Four fans stand above two controllers in a storage unit. A single part parts the decks and forms the fans' rear outlet.

In mm: x from the middle, y back from the rack's face, z from the underside.
- Controllers reach z 85.3; fan trays stand at z 87.2.
- Sides at x ±222.3; it enters from the front, past beads 1.5 high and under top ledges that reach in to x ±209.8, with nuts down to z 171.8.
- Midplane's back at y 640.4; bulkhead's at y 633.2, joints x ±205, z 96.
- Centre wall, 1.2 thick, rises through it up to y 825; joints x 7.7, z 139, 167.
- Rear posts at y 839.4; joints x ±216.3, z 96, 165.5.
- Tray studs x ±19, ±203, y 730; sockets' rivets x ±98, ±124, y 734.
- Controllers' air rises at x −47.6 and 163.6, y 692.
- M3 screws: x ±105.6, z 98; cover, x ±100, y 830.4, z 174.8.
- Switch: x 192, cable z 150.5, screws z 136.5, 164.5.
- Outflow 33 l/s or more; 1,500 yearly.

Deck and outlet join along the rear edge, so I bend both from one 1.2 mm galvanised sheet, punched on a turret. A last bend forward at the top makes a 15 mm flange for the cover's nuts.

The sheet is 441.4 mm wide, which passes the beads with 0.1 mm a side. In front, a tongue reaches to 0.8 mm behind the midplane. Without it, the fans would draw air through that gap instead of through the controllers. Two legs beside the tongue are riveted to the bulkhead. A 1.6 mm slit lets the centre wall through and stops at y 825, so the rear strip stays whole.

Each controller's air rises through a 76 x 40 mm vent. The outlet has 215 hexagons of 6.5 mm at 8.2 mm pitch, about 7,900 mm², so 33 l/s leaves at 4.2 m/s. Solid metal stays round the thumb screws' nuts. The outlet lies low behind the fans, and its pressure loss must be tested.

The part in CadQuery (millimetres):

```python
"""Fan deck. The controllers' roof, bent up into the rear grille. It reaches the midplane, so that their air rises only through its vents."""

from math import cos, hypot, radians, sqrt
import cadquery as cq

T_CASE = 1.5
T = 1.2
HOLE = 3.2
SINK_D = 5.6
SINK_CONE = 120
CLINCH_D = 4.2
SIDES = (-1, 1)
W, H, D = 447.6, 176, 840.9
OUT, IN, ROOF = W / 2, W / 2 - T_CASE, H - T
BACK = D - T_CASE
LEDGE = 14
BEAD = (78, 2, 1.5)
BULKHEAD_Y = 632
MIDPLANE_Y = 638
MIDPLANE_T = 2.4
MIDPLANE_X = 195
BAY_Y = 658
DECK_Z = 86
SHELF_X = OUT - 12
DECK_TIE = 825
MID_BACK, DECK_VENT = MIDPLANE_Y + MIDPLANE_T, (58, 692, 76, 40)
GRILLE_HEX, GRILLE_PITCH, GRILLE_Z, GRILLE_COLUMNS, GRILLE_ROWS = 6.5, 8.2, 100.3, 45, 5
SWITCH_X = 192
SWITCH_Z = 150.5
SWITCH_BOSS = 14
FAN_Y = 746
FAN_TRAY_X = 111
GROMMET_D = 8
FAN_PLUG_Y = -12
NODE_X = (SHELF_X - T + T / 2) / 2
THUMB_Z = 98

# Fasteners in upright sheets are (x, z) points, those in level sheets (x, y) points.
POST_RIVETS = [(s * 216.3, z) for s in SIDES for z in (96, 165.5)]
SPINE_RIVETS = [(7.7, z) for z in (139, 167)]
BULKHEAD_RIVETS = [(s * 205, 96) for s in SIDES]
COVER_SCREWS = [(s * 100, BACK - 9) for s in SIDES]
THUMB_SEATS = [(s * NODE_X, THUMB_Z) for s in SIDES]
SWITCH_SCREWS = [(SWITCH_X, SWITCH_Z + s * SWITCH_BOSS) for s in SIDES]
FAN_STUDS = [(s * 92, -16) for s in SIDES]


def honeycomb(x, z, pitch, columns, rows):
    return [(x + pitch * (i + k % 2 / 2), z + k * pitch * sqrt(3) / 2) for k in range(rows) for i in range(columns)]


def level(z):
    return cq.Workplane("XY", origin=(0, 0, z))


def upright(y):
    """A workplane that looks forward, with x and z as its axes."""
    return cq.Workplane("XZ", origin=(0, y, 0))


x, (vent_x, vent_y, *vent) = IN - BEAD[2] - 0.1, DECK_VENT
grille = [(-u, z) for u, z in honeycomb(-GRILLE_PITCH * (GRILLE_COLUMNS - 1) / 2, GRILLE_Z, GRILLE_PITCH, GRILLE_COLUMNS, GRILLE_ROWS)]

# Deck, rear wall and top lip, bent with an inside radius of one thickness
deck = (
    cq.Workplane("YZ", origin=(-x, 0, 0))
    .polyline([
        (BAY_Y - 4, DECK_Z), (BACK, DECK_Z), (BACK, ROOF), (BACK - 15, ROOF),
        (BACK - 15, ROOF - T), (BACK - T, ROOF - T), (BACK - T, DECK_Z + T), (BAY_Y - 4, DECK_Z + T),
    ])
    .close()
    .extrude(2 * x)
    .edges("|X").edges(">>Y[-2]").fillet(T)
    .edges("|X").edges(">Y").fillet(2 * T)
)
deck = deck.cut(
    level(ROOF - 3.2).pushPoints([(s * OUT, BACK) for s in SIDES]).rect(2 * LEDGE + 2, 40).extrude(H - ROOF + 3.2)
)

# Tongue to the midplane
tongue = (
    cq.Workplane("XY")
    .box(2 * (MIDPLANE_X + 1), BAY_Y - MID_BACK - 0.8, T, centered=(True, False, False))
    .translate((0, MID_BACK + 0.8, DECK_Z))
)
deck = deck.union(tongue)

# Tabs on the bulkhead
front = BULKHEAD_Y + T
tab = (
    cq.Workplane("YZ", origin=(198, 0, 0))
    .polyline([
        (front, 102), (front, DECK_Z), (BAY_Y, DECK_Z),
        (BAY_Y, DECK_Z + T), (front + T, DECK_Z + T), (front + T, 102),
    ])
    .close()
    .extrude(14)
    .edges(cq.selectors.NearestToPointSelector((205, front + T, DECK_Z + T))).fillet(T)
    .edges("|X and <Y and <Z").fillet(2 * T)
)
deck = deck.union(tab).union(tab.mirror("YZ"))

# Slot, vents and fan studs in the deck
slot = (
    cq.Workplane("XY")
    .box(2 * (T / 2 + 0.2), DECK_TIE - BULKHEAD_Y, T, centered=(True, False, False))
    .translate((0, BULKHEAD_Y, DECK_Z))
)
deck = (
    deck.cut(slot)
    .cut(level(DECK_Z).pushPoints([(s * NODE_X + vent_x, vent_y) for s in SIDES]).rect(*vent).extrude(T))
    .cut(
        level(DECK_Z)
        .pushPoints([(s * FAN_TRAY_X + u, FAN_Y + v) for s in SIDES for u, v in FAN_STUDS])
        .circle(1.5)
        .extrude(T)
    )
)

# Fasteners and the switch's grommet
deck = (
    deck.cut(upright(BACK).pushPoints([(SWITCH_X, SWITCH_Z)]).circle(GROMMET_D / 2).extrude(T))
    .cut(upright(BACK).pushPoints(POST_RIVETS + SPINE_RIVETS + SWITCH_SCREWS).circle(HOLE / 2).extrude(T))
    .cut(upright(front + T).pushPoints(BULKHEAD_RIVETS).circle(HOLE / 2).extrude(T))
    .cut(upright(BACK).pushPoints(THUMB_SEATS).circle(CLINCH_D / 2).extrude(T))
    .cut(level(ROOF - T).pushPoints(COVER_SCREWS).circle(CLINCH_D / 2).extrude(T))
)

# Fan socket rivets, countersunk from below
deck = (
    deck.faces("<Z")
    .workplane(origin=(0, FAN_Y + FAN_PLUG_Y, DECK_Z))
    .pushPoints([(s * FAN_TRAY_X + u, 0) for s in SIDES for u in (-13, 13)])
    .cskHole(HOLE, SINK_D, SINK_CONE)
)

# Grille, left whole around the thumbscrews; its hexagons stand on a corner
hexagons = (
    cq.Workplane("ZX", origin=(0, BACK - T, 0))
    .pushPoints([(z, u) for u, z in grille if hypot(abs(u) - NODE_X, z - THUMB_Z) > 13])
    .polygon(6, GRILLE_HEX / cos(radians(30)))
    .extrude(T)
)

result = deck.cut(hexagons)
```
